- Bottom of a 50 kg benchtop machine; carries about 45 N of electrics and their tray.
- Datum: centre line (x) and the machine's nose (y).
- Two side members above, outer faces at x ±260, ending at y 578. Threads at x ±246.5: M4 at y 60, 225, 390, 555; M8 for the feet at y 95 and 520.
- Fascia above, ahead of the side members: its underside runs from y 10 to y 48, and the floor must not show in front of it.
- Tray supports: (±75, 157), (±75, 433), (-205, 249), (205, 165), (205, 425).
- Mains filter: M4 at (84, 100) and (136, 100). Earth points: M4 at (180, 505), (205, 520), (200, 130), (215, 75).
- A motor, 57 wide and 63 long with its plug, centred at (0, 540), must come out downward. Its lid has M3 screws at x ±41, y 522 and 558.
- Cooling air enters ahead of y 150, left of centre; the fan's open area is 2,000 mm².
- 300 a year.

A flat plate does it, because the feet screw through it into the side members and the machine's weight never bends it. I cut it by laser from 3 mm DC01, drill the smaller holes in a jig and powder-coat it. It measures 516 x 564 mm, 2 mm short of the sides' outer faces.

The thickness gives the lid's M3 screws six turns of thread straight in the sheet. Tray supports, filter studs and earth studs are pressed into plain holes, so nothing is welded.

The hatch is 61 x 66 mm, which leaves the motor 2 mm at each side and 1.5 mm at each end. Sixteen slots of 50 x 4 mm let the air in at the front left. Together they open about 3,100 mm², half as much again as the fan.

CAD program (FreeCAD, mm):

```python
"""Floor. The origin is the middle of its underside, 296 behind the machine's nose; Z points up."""

import FreeCAD as App
import Part
from FreeCAD import Vector

HALF_W = 260
BASE_Y1 = 578
FLOOR_T = 3
SIDE_W = 27
FOOT_X, FOOT_Y, FLOOR_SCREW_Y, FLOOR_Y0 = HALF_W - SIDE_W / 2, (95, 520), (60, 225, 390, 555), 14
TRAY_Y = 295
TRAY_SCREWS = [(x, y) for x in (-75, 75) for y in (-138, 138)] + [(-205, -46), (205, -130), (205, 130)]
FILTER_AT, FILTER_HOLES, HATCH, HATCH_AT = (110, 100), (52, 0), (61, 66), (0, 540)
FLOOR_EARTHS = {"inlet": (180, 505), "rear panel": (205, 520), "supply": (200, 130), "fascia": (215, 75)}  # one lead to a stud
LID_HOLES = (36, 82)
SIDES = (-1, 1)
CLEAR = {3: 3.4, 4: 4.5, 5: 5.5, 6: 6.6, 8: 9}


def grid(pitch, at=(0, 0)):
    """The corners of a rectangular hole pattern; two holes if one pitch is 0."""
    return sorted({(at[0] + i * pitch[0] / 2, at[1] + j * pitch[1] / 2) for i in SIDES for j in SIDES})


def drilled(points, d, depth):
    return [Part.makeCylinder(d / 2, depth, p) for p in points]


def rounded_plate(width, length, radius, x=0, y=0):
    """A plate of the floor's thickness, centred on x, y, with rounded corners."""
    box = Part.makeBox(width, length, FLOOR_T, Vector(x - width / 2, y - length / 2, 0))
    corners = [e for e in box.Edges if abs(e.Vertexes[0].Z - e.Vertexes[-1].Z) > FLOOR_T / 2]
    return box.makeFillet(radius, corners)


def slot(length, width, x, y):
    """A round-ended slot along Y, centred on x, y."""
    r = width / 2
    y0, y1 = y - length / 2 + r, y + length / 2 - r
    wire = Part.Wire([
        Part.LineSegment(Vector(x + r, y0, 0), Vector(x + r, y1, 0)).toShape(),
        Part.Arc(Vector(x + r, y1, 0), Vector(x, y1 + r, 0), Vector(x - r, y1, 0)).toShape(),
        Part.LineSegment(Vector(x - r, y1, 0), Vector(x - r, y0, 0)).toShape(),
        Part.Arc(Vector(x - r, y0, 0), Vector(x, y0 - r, 0), Vector(x + r, y0, 0)).toShape(),
    ])
    return Part.Face(wire).extrude(Vector(0, 0, FLOOR_T))


STANDOFF_D = {3: 4.2, 4: 7.1}
FLOOR_Y = (FLOOR_Y0 + BASE_Y1) / 2
FLOOR_SCREWS = [(s * FOOT_X, y) for s in SIDES for y in FLOOR_SCREW_Y]
FEET = [(s * FOOT_X, y) for s in SIDES for y in FOOT_Y]
TRAY_POSTS = [(x, y + TRAY_Y) for x, y in TRAY_SCREWS]
FILTER_STUDS, HATCH_SCREWS = grid(FILTER_HOLES, FILTER_AT), grid(LID_HOLES[::-1], HATCH_AT)
in_floor = lambda points: [Vector(x, y - FLOOR_Y, 0) for x, y in points]
FLOOR_HOLES = [*drilled(in_floor(FLOOR_SCREWS), CLEAR[4], FLOOR_T), *drilled(in_floor(FEET), CLEAR[8], FLOOR_T),
               *drilled(in_floor(TRAY_POSTS), STANDOFF_D[4], FLOOR_T), *drilled(in_floor([*FLOOR_EARTHS.values(), *FILTER_STUDS]), 4, FLOOR_T),
               *drilled(in_floor(HATCH_SCREWS), 3, FLOOR_T)]

floor = rounded_plate(2 * HALF_W - 4, BASE_Y1 - FLOOR_Y0, 3)
inlet = [slot(50, 4, -80 + (i - 7.5) * 10, 90 - FLOOR_Y) for i in range(16)]  # air inlet
hatch = rounded_plate(*HATCH, 4, HATCH_AT[0], HATCH_AT[1] - FLOOR_Y)  # the Y motor comes out through here
floor = floor.cut([*inlet, hatch, *FLOOR_HOLES])

result = floor
Part.show(result)
```
